Inside a robot's ball-shaped wrist, one frame must hold two motors whose axes cross at right angles, along y and z from the crossing point. Each gear housing brings a 64 mm spigot and a 79.2 mm flange with twelve M2.5 screws on a 74.4 mm circle; the flange seats at y = 48 mm and z = 39.5 mm. A 3 mm spring pin, 36.5 mm from the axis, also joins each housing to the frame. On the z flange's 74.4 mm circle, three more M2.5 screws pass through from behind and hold the neck in front. Each stator's two leads leave through the floor behind it. Behind each seat follow a 50 mm stator, whose laminations lie 4 to 12.5 mm deep, an 18 × 4 mm bearing with its wave spring, and a brake 32 mm across and 12 mm long with three M2 screws, whose front lies 19.5 mm behind the seat. Two stacks of 72 mm circuit boards that give off heat stand 28 mm left and right of the yz plane, centred at y, z = 6, -6 mm, and the plastic cover needs two fixing points. Everything behind the seats must fit a flattened ball 142 mm across and 130 mm along z, whose centre lies on the z axis at z = -6 mm. Peak torque is 38 N m. Indoors, 100 a year.

Two cups at a right angle, joined in their corner, are the shortest path between the drives. With walls near 2 mm and cheeks, webs and ears in three directions, this is work for investment casting in A356. It also carries the heat of motors and boards away.

The y cup ends at 28.5 mm and the z cup's side lies at 27.2 mm, so they pass by 1.3 mm. Each cup is bored 50.06 mm for a bonded stator, down to a ledge under its laminations, which leaves a 2.2 mm wall. Pilot, stator bore and bearing seat share one axis, since the rotor runs between them. Flanges 4 mm thick take the twelve M2.5 threads.

Two webs fill the corner between the cups against bending. On each side a 4 mm cheek, 53 mm round with a 34 mm hole, carries a board stack on three M3 threads. An ear 6 mm thick on each flange holds the cover at the parting plane.

CAD program (CadQuery, mm):

```python
"""Wrist frame."""

import math
import cadquery as cq


class Bolts:
    """A circle of screws or pins: its radius, their diameter and their angles."""

    def __init__(self, radius, d, angles):
        self.radius = radius
        self.d = d
        self.angles = angles


def around(count, first=0):
    return tuple((first + 360 * k / count) % 360 for k in range(count))


BOND = 0.03
LEAD_IN = 0.3
PITCH = {2.5: 0.45}
CLEAR = {2.5: 2.9}  # ISO 273 medium
PIN_D = 3
BALL_BACK = 6


class SMALL:
    stator_r = 25
    stack_z = (-35, -26.5)  # the laminations
    floor = -39.5  # the motor housing's rear wall, inside and outside
    back = -42
    flange_bolts = Bolts(37.2, 2.5, around(12, 255))
    lead_holes = Bolts(21, 4, (90, 72))  # for the phases, and for the Hall sensors and the winding's thermistor
    brake_bolts = Bolts(13.7, 2, around(3, 30))
    bearing = (6, 9, 4)  # bore radius, outer radius, width


LIP_T = 0.8
SPRING_ROOM = 1
J6_OUT, J7_OUT = 70.5, 62
WRIST_R = 39.6
WRIST_PILOT_R = 32
WRIST_PILOT_H = 1.8
BRAKE_PILOT_R = 7.8
WRIST_FLANGE_Z = (-26.5, -22.5)
WRIST_PIN = Bolts(36.5, PIN_D, (0,))  # through the flanges of frame, gear housing and bearing cap
J6_PLACE = cq.Location((0, J6_OUT, 0), (1, 0, 0), -90)
J7_PLACE = cq.Location((0, 0, J7_OUT), (0, 0, 1), 180)
CHEEK_X, CHEEK_T, CHEEK_R, CHEEK_HOLE_R, STACK_Y, CUP_R, FRAME_FILLET = 28, 4, 26.5, 17, 6, 27.2, 0.6
EAR_AT, EAR_R, EAR_T, EAR_HOLE_D = (49.5, -29), 4, 6, 3.2  # one on each flange of the frame; the ball's halves are screwed onto them
STACK_PLACES = [
    cq.Location((side * CHEEK_X, STACK_Y, -BALL_BACK), (0, 1, 0), side * 90) * cq.Location((0, 0, 0), (0, 0, 1), 180)
    for side in (1, -1)
]
NECK_BOLTS = Bolts(SMALL.flange_bolts.radius, 2.5, around(3, 90))
CARRIER_BOLTS = Bolts(22.5, 3, tuple(180 - a for a in around(3)))  # the medium brake's screw circle as the board carrier sees it


def put(part, place):
    return part.newObject([shape.moved(place) for shape in part.vals()])


def turned(points):
    """A round piece about z, from the corners (r, z) of its half section."""
    return cq.Workplane("XZ").polyline(points).close().revolve(360, (0, 0), (0, 1))


def drill(bolts, d, z, depth):
    """Pins of diameter d that go down from z."""
    points = [(bolts.radius * math.cos(math.radians(a)), bolts.radius * math.sin(math.radians(a))) for a in bolts.angles]
    return cq.Workplane("XY", origin=(0, 0, z)).pushPoints(points).circle(d / 2).extrude(-depth)


def is_interior(edge, solid):
    """Whether the faces at an edge form an inside corner."""
    middle = edge.positionAt(0.5)
    normals = [face.normalAt(middle) for face in edge.ancestors(solid, "Face")]
    return len(normals) == 2 and solid.isInside(middle + (normals[0] - normals[1]) * 0.1)


def wrist_frame_body():
    """Two motor cups at a right angle, two webs in their corner, a cheek on each side for a board stack, and two ears for the ball."""
    under, face = WRIST_FLANGE_Z
    cup = turned([(0, SMALL.back), (CUP_R, SMALL.back), (CUP_R, under), (WRIST_R, under), (WRIST_R, face), (0, face)])
    body = put(cup, J6_PLACE).union(put(cup, J7_PLACE))

    y_face, z_face = J6_OUT + under, J7_OUT + under
    y_back, z_back, floor = J6_OUT + SMALL.back, J7_OUT + SMALL.back, SMALL.floor - SMALL.back
    webs = (
        cq.Workplane("YZ", origin=(-14, 0, 0))
        .polyline([(y_back - 5.5, z_back), (y_back + 1, z_back), (y_back + 1, CUP_R + 0.5), (y_back - 5.5, CUP_R + 0.5)])
        .close()
        .polyline([(30, z_face), (y_face - 4, z_face), (y_face, z_face - 4), (y_face, 30), (y_face + 3, 30), (y_face + 3, z_face + 3), (30, z_face + 3)])
        .close()
        .extrude(28)
    )
    body = body.union(webs)

    corner = [(y_back + floor, 11), (y_back + floor, z_back + floor), (11, z_back + floor)]
    walls = (
        cq.Workplane("YZ", origin=(-CHEEK_X, 0, 0))
        .polyline([(y_back, 11), *corner, (11, z_back), (y_back, z_back)])
        .close()
        .extrude(2 * CHEEK_X)
    )
    body = body.union(walls)

    for x in (CHEEK_X - CHEEK_T, -CHEEK_X):
        cheek = (
            cq.Workplane("YZ", origin=(x, 0, 0))
            .polyline([(-8, 0), (10, -4), (y_face, -4), (y_face, 11), *corner, (11, z_face), (-8, z_face)])
            .close()
            .extrude(CHEEK_T)
            .moveTo(STACK_Y, -BALL_BACK)
            .circle(CHEEK_R)
            .extrude(CHEEK_T)
            .moveTo(STACK_Y, -BALL_BACK)
            .circle(CHEEK_HOLE_R)
            .cutBlind(CHEEK_T)
        )
        body = body.union(cheek)

    solid = body.solids().val()
    body = body.edges().filter(lambda edge: edge.Length() > 14 and is_interior(edge, solid)).fillet(FRAME_FILLET)

    r, z = EAR_AT
    ear = (
        cq.Workplane("YZ", origin=(-EAR_T / 2, 0, 0))
        .polyline([(WRIST_R - 0.5, under), (WRIST_R + 1.5, under), (r - 2, z - 3), (r + 1, z + 3.5), (WRIST_R - 0.5, face - 0.3)])
        .close()
        .extrude(EAR_T)
        .moveTo(r, z)
        .circle(EAR_R)
        .extrude(EAR_T)
    )
    return body.union(put(ear, J6_PLACE)).union(put(ear, J7_PLACE))


seat_r, seat, (under, face) = SMALL.bearing[1], SMALL.back + LIP_T, WRIST_FLANGE_Z
boss_top, step = seat + SPRING_ROOM + SMALL.bearing[2], face - WRIST_PILOT_H
stator_r, head = SMALL.stator_r + BOND, SMALL.stator_r - 1
pocket = turned([
    (0, face), (WRIST_PILOT_R + LEAD_IN, face), (WRIST_PILOT_R, face - LEAD_IN), (WRIST_PILOT_R, step),
    # the bore that takes the stator, from its mouth to the floor
    (stator_r + LEAD_IN, step), (stator_r, step - LEAD_IN), (stator_r, SMALL.stack_z[0]), (head, SMALL.stack_z[0]), (head, SMALL.floor),
    (seat_r + 2, SMALL.floor), (seat_r + 2, boss_top), (seat_r + LEAD_IN, boss_top), (seat_r, boss_top - LEAD_IN), (seat_r, seat),
    (BRAKE_PILOT_R, seat), (BRAKE_PILOT_R, SMALL.back), (0, SMALL.back),
])

thread_d, thread_depth = SMALL.flange_bolts.d, face - under + 1
ear_hole = cq.Workplane("YZ", origin=(-EAR_T / 2, 0, 0)).moveTo(*EAR_AT).circle(EAR_HOLE_D / 2).extrude(EAR_T)
cuts = [
    pocket,
    # the thread, and two pitches of core hole under it
    drill(SMALL.flange_bolts, thread_d, face, thread_depth),
    drill(SMALL.flange_bolts, thread_d - PITCH[thread_d], face, thread_depth + 2 * PITCH[thread_d]),
    drill(WRIST_PIN, PIN_D, face, face - under),
    drill(SMALL.brake_bolts, SMALL.brake_bolts.d, SMALL.floor, SMALL.floor - SMALL.back),
    drill(SMALL.lead_holes, SMALL.lead_holes.d, SMALL.floor, SMALL.floor - SMALL.back),
    ear_hole,
]

frame = wrist_frame_body()
for place in (J6_PLACE, J7_PLACE):
    for tool in cuts:
        frame = frame.cut(put(tool, place))
frame = frame.cut(put(drill(NECK_BOLTS, CLEAR[NECK_BOLTS.d], face, face - under), J7_PLACE))
for place in STACK_PLACES:
    frame = frame.cut(put(drill(CARRIER_BOLTS, CARRIER_BOLTS.d, 0, CHEEK_T), place))

result = frame
```
